A rubber boot seals the top of a centrifuge's motor against spills, and this part presses it down evenly. The motor's top face has a neck of 36 mm radius standing 6 mm high, and three M4 threads on 48 mm radius, 120° apart. The boot lies flat on that face out to 63 mm radius and then turns down the motor's side. It is 2 mm thick, and spacers 8 mm across round the screws stop the squeeze when 1.6 mm of thickness is left. The part sits in the chamber, where samples may spill and 70% ethanol is used. One goes into each machine, at 1,500 machines a year.

The boot needs even pressure on a flat ring, so the cover is a flat ring too: 304 stainless steel, 2 mm thick, laser-cut and tumbled to take off the edges. It needs no coating that spills or wiping could wear away.

The outside radius is 62 mm, which ends just before the boot turns down, so the cover's edge does not cut into the bend. The inside radius of 36.3 mm passes the neck with 0.3 mm to spare and centres the cover.

On 1.6 mm of squeezed rubber, the cover's top lies 3.6 mm above the motor. The neck still stands 2.4 mm higher, so liquid on the cover does not run into the shaft's opening. Six 4.5 mm holes, 60° apart on 48 mm radius, take the M4 screws, which clamp the cover on the spacers.

Three screws and 1.5 mm sheet would not press a flat boot evenly. Squeezing the rubber from 2 to 1.6 mm takes at least 0.7 MPa (20% of a modulus near 3.5 MPa), or 18 N per millimetre along the 25.7 mm wide ring, and many times that where friction keeps so wide and thin a ring from spreading. Over the 100 mm between two screws, 18 N per millimetre would already bow a 1.5 mm sheet by about 3 mm, against a squeeze of 0.4 mm, so the boot would be pressed only near the screws and a spill could creep under it between them. That is why the cover has six screws, 50 mm apart, and 2 mm sheet.

Two neighbours have to match. The motor's designer is asked for three more M4 threads on the same radius, midway between the first three, and the boot's designer for three more holes and spacers there. As friction would still multiply the load of a flat boot, the boot's designer is also asked to thin it from 2 to 1 mm out to 63 mm radius, with two ribs on top, 1 mm wide and 1 mm high, running round at 40 and 57 mm radius. Squeezed to 0.6 mm, the two ribs together press on the cover with about 10 N per millimetre, and the bow stays below 0.1 mm. The cover seals evenly only with both of these changes. The model below leaves out the boot, the spacers and the motor's threads.

CAD program (FreeCAD, mm):

```python
"""Motor cover."""

import FreeCAD as App
import Part
from FreeCAD import Vector

COVER_T = 2
MOTOR_NECK = (36, 6)
MOTOR_D = 130
COVER_BOLT_R = 48


def holes(d, places):
    """Round cutters through the sheet."""
    return [Part.makeCylinder(d / 2, COVER_T + 2, p - Vector(0, 0, 1)) for p in places]


def circle_of(radius, count, start=0):
    return [
        App.Rotation(Vector(0, 0, 1), start + 360 * k / count).multVec(Vector(radius, 0, 0))
        for k in range(count)
    ]


cover = Part.makeCylinder(MOTOR_D / 2 - 3, COVER_T)
neck = Part.makeCylinder(MOTOR_NECK[0] + 0.3, COVER_T + 2, Vector(0, 0, -1))
cover = cover.cut([neck] + holes(4.5, circle_of(COVER_BOLT_R, 6)))  # six, so that the sheet hardly bows between screws

result = cover
Part.show(result)
```
